A toy robot skates on two wheels hidden under each foot. Design the outer shell of its left foot. Zero is the floor below the middle of the two axles; depths are from the foot's seam, and an inner shell closes it.

The wheels are 24 mm across and 14 wide, centred on the seam, with axles 12 up and 21 in front and behind. They sit in a gear case that reaches 12.3 deep, with a round boss at each axle, 5 mm across, out to 14. The case must be located by these. Between them it has four more bosses, which need room: one midway, 13 up, goes out to 15, the others to under 14. The shin enters from above, 11.7 deep, from 11.8 in front to 28 behind at 33 up.

At the ankle, 21 behind and 35 up, the shin has a 6.15 mm hole in a wall from 10.2 to 11.95 deep, in a dish 20.3 across. The foot tilts by under 3°. It sees 50 N from any side and a 90 N pull. A trim ring, 17 mm outside, hides the ankle. A trim dome is glued on the instep, over the seam, 25.5 in front and 30.3 up; its 3 mm peg leans 7° forward. 200,000 a year.

This shell hangs the drive from the ankle and hides the wheels. ABS, injection moulded, nominally 1.8 mm thick, its parting plane being the foot's seam.

The sole lies 2 mm above the floor, so the wheels carry the robot and still look hidden. Each opening is 19.6 mm long. At 4 mm above the floor the wheel is 17.9 mm long, so about 0.8 mm is left at each end. Two pillars with 5.2 mm holes take the case's 5 mm bosses.

A boss 19.6 mm across sits in the shin's dish and carries a pin of just under 6 mm. Half of the 90 N pull on 1.75 mm of wall is about 4 MPa. The groove in its outer face takes the trim ring. The mouth for the shin is 12.2 mm deep, 0.5 clear.

Two screws from the inner shell, at toe and heel, close the foot. The instep has half of a 3.16 mm hole on the seam.

The part in FreeCAD (millimetres):

```python
"""Left foot outer."""

import FreeCAD as App
import Part
from FreeCAD import Vector
from math import acos, cos, radians, sin, tan

WALL = 1.8
DRAFT, RIB_DRAFT, LEAST, LEAN = 1.2, 0.7, 0.6, 2  # degrees on outer walls, on ribs and bosses, in seats, and of a sculpted skin at its seam
PLAY, CEMENT = 0.2, 0.08  # running clearance on a diameter, cement line
PILOT = 1.6
BOSS, SPIGOT = 4.2, 0.8  # a boss enters the floor of the screw well opposite
PEG = 3
INLAY = 0.7
FAR = 40  # beyond every skin
ANKLE = (21, 35)
ANKLE_R, ANKLE_FACE, ANKLE_RING, ANKLE_CHEEK, ANKLE_PIN, RING_W = 9.8, 20.6, 17, 12.2, 6, 2.4
FOOT_SCREWS = [(-37.5, 13, 10), (34.6, 21.5, 7)]
FOOT_PLAN = [(-45, 0), (-45, 0.22), (-40, 0.68), (-29, 1.02), (-14, 1.02), (-2, 0.92), (9, 0.92), (21, 0.97), (35, 0.97), (41, 0.72), (41, 0)]
FOOT_W, LEDGE_RISE = 22.8, [0, 0, 0, 0.5, 7.5, 5, -4, -4, 4, 4, 4]
FOOT_RINGS = [(1, 3.6, 3.4, 3), (6.5, 0, 0, 0), (15, 1, 1.3, 1.6), (17.6, 2.4, 4.3, 2.3), (26.6, 3.6, 6, 3.6), (33, 8.6, 14, 7)]
FOOT_SIDE = [(-50, 2), (46, 2), (46, 27), (12, 29.4, 60), (-16, 31.4, 60), (-50, 27.2)]
DOME_AT = (-25.5, 30.3)
DOME_SLOPE = 7
AXLE_Y = 21
WHEEL_D = 24
WHEEL_W = 14
CASE_OUT = 12.3
CASE_BOSS = (5, 14)


def slope(angle):
    return tan(radians(angle))


def box(x, y, wide, high):
    """A rectangle's corners about its middle."""
    return [(x + sx * wide / 2, y + sy * high / 2) for sx, sy in ((-1, -1), (1, -1), (1, 1), (-1, 1))]


def turned(points, angle, about=(0, 0)):
    c, s = cos(radians(angle)), sin(radians(angle))
    return [(about[0] + p[0] * c - p[1] * s, about[1] + p[0] * s + p[1] * c) for p in points]


def corners(points, z, inset):
    """Each corner of a polygon moved in by inset, with the directions of its sides and its radius."""
    spots = [Vector(p[0], p[1], z) for p in points]
    way = 1 if sum(a.x * b.y - a.y * b.x for a, b in zip(spots, spots[1:] + spots[:1])) > 0 else -1
    for k, spot in enumerate(spots):
        a = (spot - spots[k - 1]).normalize()
        b = (spots[(k + 1) % len(spots)] - spot).normalize()
        radius = max(points[k][2] - inset * (1 if a.cross(b).z * way > 0 else -1), 0.2) if len(points[k]) > 2 else 0
        yield spot + Vector(0, 0, way).cross(a + b) * (inset / (1 + a.dot(b))), a, b, radius


def outline(points, z=0, inset=0):
    """A closed outline through corners (x, y) or (x, y, radius)."""
    ends = []
    for spot, a, b, radius in corners(points, z, inset):
        turn = acos(min(a.dot(b), 1))
        run = radius * tan(turn / 2)
        ends.append((spot - a * run, spot + b * run, a, b, radius, turn))
    edges = []
    for k, (start, end, a, b, radius, turn) in enumerate(ends):
        edges.append(Part.LineSegment(ends[k - 1][1], start).toShape())
        if radius:
            axis = Vector(0, 0, 1 if a.cross(b).z > 0 else -1)
            inward = axis.cross(a)
            circle = Part.Circle(start + inward * radius, axis, radius)
            circle.XAxis = inward * -1
            edges.append(Part.ArcOfCircle(circle, 0, turn).toShape())
    return Part.Wire(edges)


def prism(points, z0, z1, draft=DRAFT, inset=0):
    """An outline extruded from z0 to z1; it narrows on the way by draft, or widens if that is negative."""
    if not draft:
        return Part.Face(outline(points, z0, inset)).extrude(Vector(0, 0, z1 - z0))
    return Part.makeLoft([outline(points, z0, inset), outline(points, z1, inset + abs(z1 - z0) * slope(draft))], True, True)


def post(at, z0, z1, d, draft=RIB_DRAFT):
    """A round post of diameter d at z0, with draft as for prism."""
    base, way, high = Vector(at[0], at[1], z0), Vector(0, 0, 1 if z1 > z0 else -1), abs(z1 - z0)
    if not draft:
        return Part.makeCylinder(d / 2, high, base, way)
    return Part.makeCone(d / 2, d / 2 - high * slope(draft), high, base, way)


def pillar(at, d, tip=0):
    return post(at, tip, FAR, d, -RIB_DRAFT)


def pilot(at, mouth, end):
    """The cored hole of a tapping screw."""
    return post(at, mouth, end, PILOT + 0.08, LEAST)


def bore(start, end, d):
    """A cylinder between two points of the seam."""
    base = Vector(start[0], start[1], 0)
    way = Vector(end[0], end[1], 0) - base
    return Part.makeCylinder(d / 2, way.Length, base, way).rotated(base, way, 90)


def arch(points):
    curve = Part.BSplineCurve()
    spans = len(points) - 3
    curve.buildFromPolesMultsKnots(points, [4] + [1] * (spans - 1) + [4], list(range(spans + 1)), False, 3)
    return curve.toShape()


def foot_skin(inset=0):
    rings, fronts, backs, past = [], [], [], 0.3 * bool(inset)
    for k, (z, flank, toe, heel) in enumerate(FOOT_RINGS):
        y0, y1 = FOOT_PLAN[0][0], FOOT_PLAN[-1][0]
        wall = inset * (1.25, 1.1, 1.1, 1.1, 1.1, 1.3)[k]
        front, back, poles = y0 + toe + wall, y1 - heel - wall, []
        for i, ((y, share), rise) in enumerate(zip(FOOT_PLAN, LEDGE_RISE)):
            wide = share * (FOOT_W - flank - wall)
            depth = wide or -past
            lean = wide * slope(LEAN) * ((i == 1) - (i == len(FOOT_PLAN) - 2))
            poles.append(Vector(
                front + (y - y0) * (back - front) / (y1 - y0) + lean,
                z + (rise - inset * 0.4) * (k in (2, 3)) + depth * slope(DRAFT) * ((k in (0, 1)) - (k in (2, 3, 4))),
                depth))
        rings.append(Part.Wire([arch(poles), Part.LineSegment(poles[-1], poles[0]).toShape()]))
        fronts.append(poles[0])
        backs.append(poles[-1])
    loft = Part.makeLoft(rings, True, True)
    # one flat face along the seam
    seam = Part.Face(Part.makePolygon(fronts + backs[::-1] + fronts[:1]))
    skin = Part.Compound([f for f in loft.Faces if f.BoundBox.ZLength > 0.1] + [seam])
    skin.sewShape()
    solid = Part.Solid(skin.Shells[0])
    if solid.Volume < 0:
        solid.reverse()
    return solid.common(prism(FOOT_SIDE, -0.5, 25, DRAFT, inset))


def ring_seat(at, face, d, r):
    """The face of a joint's boss: a bevelled rim, and a groove for the ring."""
    rim = post(at, face - 0.9, face + 1, 2 * r + 2, 0).cut(post(at, face - 0.9, face + 1.1, 2 * r, 40))
    recess = rim.fuse(post(at, face - INLAY, face + 1, d + 0.1, 0))
    return recess.cut(post(at, face - INLAY - 1, face + 2, d - 2 * RING_W - 0.1, 0)).removeSplitter()


def joint_boss(at, foot, face, r, ring):
    return post(at, foot, face, 2 * r, DRAFT).cut(ring_seat(at, face, ring, r - 0.3))


AXLES = [(s * AXLE_Y, WHEEL_D / 2) for s in (-1, 1)]


def foot_half():
    face, back = ANKLE_FACE, ANKLE[0] + ANKLE_R + 0.3
    mouth = [(-12.9, 0), (-12.5, -ANKLE_CHEEK, 6), (back - 0.2, -ANKLE_CHEEK), (back + 0.1, 0), (back - 0.2, ANKLE_CHEEK), (-12.5, ANKLE_CHEEK, 6)]

    room = foot_skin(WALL).cut(
        [pillar(at, BOSS) for at in FOOT_SCREWS]
        + [pillar(at, CASE_BOSS[0] + 3, CASE_OUT + 0.3).cut(post(at, 0, FAR, CASE_BOSS[0] - 0.4)) for at in AXLES]
        + [pillar(ANKLE, 2 * ANKLE_R - 0.9, ANKLE_CHEEK + 0.1)])

    shell = foot_skin().fuse(joint_boss(ANKLE, 6, face, ANKLE_R, ANKLE_RING)).removeSplitter()
    shell = shell.cut(room)
    shell = shell.cut([
        prism(mouth, -24.5, -50, 0).rotated(Vector(0, 0, 0), Vector(1, 0, 0), 90),
        post(ANKLE, 5, face - 2.3, 2 * (ANKLE_R - WALL))])
    shell = shell.fuse(post(ANKLE, ANKLE_CHEEK - 2.2, face - 2, ANKLE_PIN - 0.05, -LEAST)).removeSplitter()

    # spigots and their pilots
    shell = shell.fuse([post(at, 0, -SPIGOT, BOSS, 5) for at in FOOT_SCREWS]).removeSplitter()
    shell = shell.cut([pilot(at, -1, at[2]) for at in FOOT_SCREWS])

    shell = shell.cut(
        [prism(box(y, 2, 19.6, 6), -1, WHEEL_W / 2 + 0.6) for y, _ in AXLES]
        + [post(at, 0, CASE_BOSS[1] + 0.05, CASE_BOSS[0] + PLAY, 0) for at in AXLES]
        + [post(ANKLE, 0, face - 2.3, 2.8), bore(*turned([(0, -4), (0, 2)], DOME_SLOPE, DOME_AT), PEG + 2 * CEMENT)])
    return shell.removeSplitter()


result = foot_half()
Part.show(result)
```
